Design a closed nut that locks a threaded stop and keeps air from escaping along its thread. It sits on a flat flange face, the datum. From that face a sleeve threaded M16×1 projects between 5.2 and 6.5 mm, depending on its setting; its last 4 mm have two flats, 14 mm apart. A 10 mm absorber inside the sleeve projects up to 8.1 mm. Round the sleeve, a 16 × 1.5 O-ring lies in a 19.4 mm recess that the nut must close. A second nut stands 40 mm away, and a spanner has to pass between them. Pressure inside can reach 8 bar, with chips and coolant outside. We need 400 a year.

Depth comes from the absorber: 8.1 mm projects, so the room inside is 9 mm deep. The M16×1 thread runs 7.4 mm, past the longest setting of the sleeve.

That leaves a 2 mm roof over a 15 mm room. At 8 bar it bends to about 0.75 × 0.8 × 7.5² / 2² = 8 MPa, so aluminium 6061-T6 is ample.

The hexagon is 25 mm across flats. It covers the 19.4 mm O-ring recess by 2.8 mm all round, and its corners leave 11 mm to the next nut for the spanner. Only the lowest 4.5 mm are hexagonal; above, the nut is turned to 23 mm with a 2 mm radius at the top.

Slugs of hexagon bar already have the flats, so the work is tapping from one end and turning from the other.

The part in FreeCAD (millimetres):

```python
"""Cap nut."""

import math

import FreeCAD as App
import Part
from FreeCAD import Vector

STOP_THREAD = 16
CAP_HEX, CAP_HEX_H, CAP_D, CAP_H, CAP_ROUND, CAP_ROOM, CAP_THREAD_L = 25, 4.5, 23, 11, 2, 9, 7.4


def counterbore(d, depth):
    return Part.makeCylinder(d / 2, depth)


nut = Part.makeCylinder(CAP_D / 2, CAP_H)
nut = nut.makeFillet(CAP_ROUND, [e for e in nut.Edges if e.CenterOfMass.z > CAP_H - 0.01])

corner_r = CAP_HEX / 2 / math.cos(math.radians(30))
corners = [
    Vector(corner_r * math.cos(math.radians(60 * i)), corner_r * math.sin(math.radians(60 * i)), 0)
    for i in range(6)
]
hexagon = Part.Face(Part.makePolygon(corners + corners[:1]))
nut = nut.fuse(hexagon.extrude(Vector(0, 0, CAP_HEX_H))).removeSplitter()

nut = nut.cut(counterbore(STOP_THREAD - 1, CAP_ROOM))
nut = nut.cut(counterbore(STOP_THREAD, CAP_THREAD_L))

result = nut.removeSplitter()
Part.show(result)
```
